Two rigid lines carry oil up the right edge of a casting machine's main plate to and from a closing cylinder, so 60 tubes are needed a year. Each runs straight between two cutting-ring unions for 16 mm tube, with its ends 400 and 45 mm below the nozzle's height, and is gripped by a split clamp 36 mm high, bored 15.97 mm and centred 260 mm below that height. The oil is at 69 bar and flows at 300 mm/s × 0.785 × 70² mm² = 69 L/min during strokes of about 0.2 s, and the outside is exposed to water and die spray.

Pressure and flow pull the wall thickness in opposite directions. With 1.5 mm the 16 mm tube has a 13 mm bore, and at 69 bar the wall sees 6.9 × 13 / (2 × 1.5) = 30 N/mm², far below what S235 yields at. The oil runs at 0.00115 m³/s / 0.000133 m² = 8.7 m/s. That is fast, but it lasts only for the short strokes. A 2.5 mm wall would add strength that isn't needed and raise the speed to 12 m/s.

I use seamless precision tube. Its outside is round and true enough for the cutting rings to seal on, and the steel is soft enough for them to bite, so the ends need no thread or weld.

The tube is 400 − 45 = 355 mm long and straight, so it needs only two square saw cuts, with the ends then deburred inside and out and the chips blown from the bore, since they would end up in the valves or the cylinder. Zinc plating protects it from water and spray.

The model, in OpenSCAD:

```openscad
// Short oil tube.

$fn = 96;

TUBE_D = 16;
TUBE_WALL = 1.5;
TUBE_Z = [-400, 310];
SHORT_TUBE_Z = -45;

eps = 0.01;

module tube(d, wall, ends) {
    length = ends[1] - ends[0];
    translate([0, 0, ends[0]])
        difference() {
            cylinder(d = d, h = length);
            translate([0, 0, -eps])
                cylinder(d = d - 2 * wall, h = length + 2 * eps);
        }
}

tube(TUBE_D, TUBE_WALL, [TUBE_Z[0], SHORT_TUBE_Z]);
```
